Four of these hold a drone motor's mount on the end of an arm: two pairs, 70 mm apart along the tube. Each pair grips the tube from above and below, between two flat plates.

Requirements, measured from the centre of the part's face on its plate:

- The tube is carbon, 25 mm outside, parallel to the plate, with its axis 19.5 mm away.
- The opposite plate's face is 39 mm away.
- M3 bolts run through both plates and both halves, 33 mm apart across the tube.
- At one of the four places a 3 mm dowel, 10 mm long, stands on the centre and enters a hole in the tube, so that the motor can't twist. One design must serve all four places.
- Loads: 42 N of thrust and 1.19 N m about the motor's axis, shared by the two pairs.
- 1,200 are needed a year.

With 1,200 a year and small loads, the part should be a length of stock with few cuts. I take 6061-T6 flat bar, saw it to 8 x 42 x 19 mm and mill one round seat of 25 mm across it.

The 19 mm height leaves 1 mm to the opposite half, so the bolts always close on the tube. The seat leaves 7 mm of metal under the tube. Thrust puts about 21 N on each pair, and the motor's torque 1.19 / 0.07 = 17 N sideways, so the block is far from its limit.

The bolts pass through 3.4 mm holes, with 2.3 mm of wall to the seat. There are no threads here, because the bolts run right through to the far plate.

A 2.98 mm hole in the centre holds the dowel by a press fit. Flush with the plate's face, the dowel stands 3 mm into the tube's outline. Every half has the hole, so there is one part to make and stock.

The model, in OpenSCAD:

```openscad
// Mount clamp.

$fn = 96;

M3_CLEAR = 3.4;
CLAMP_T = 8;
CLAMP_W = 42;
ARM_D = 25;
CLAMP_BOLTS = 33;
LOW_BAR = 19;
MOUNT_HEIGHT = 39;
DOWEL_SEAT = 2.98;
eps = 0.01;

// Half a tube clamp, standing on its plate. The seat lies at the height centre.
module clamp_half(height, centre) {
    difference() {
        translate([-CLAMP_T / 2, -CLAMP_W / 2, 0])
            cube([CLAMP_T, CLAMP_W, height]);
        translate([0, 0, centre])
            rotate([0, 90, 0])
                cylinder(h = 2 * CLAMP_T, d = ARM_D, center = true);
    }
}

module hole(d) {
    translate([0, 0, -eps])
        cylinder(h = LOW_BAR + 2 * eps, d = d);
}

difference() {
    clamp_half(LOW_BAR, MOUNT_HEIGHT / 2);
    for (y = [-CLAMP_BOLTS / 2, CLAMP_BOLTS / 2])
        translate([0, y, 0])
            hole(M3_CLEAR);
    hole(DOWEL_SEAT);
}
```
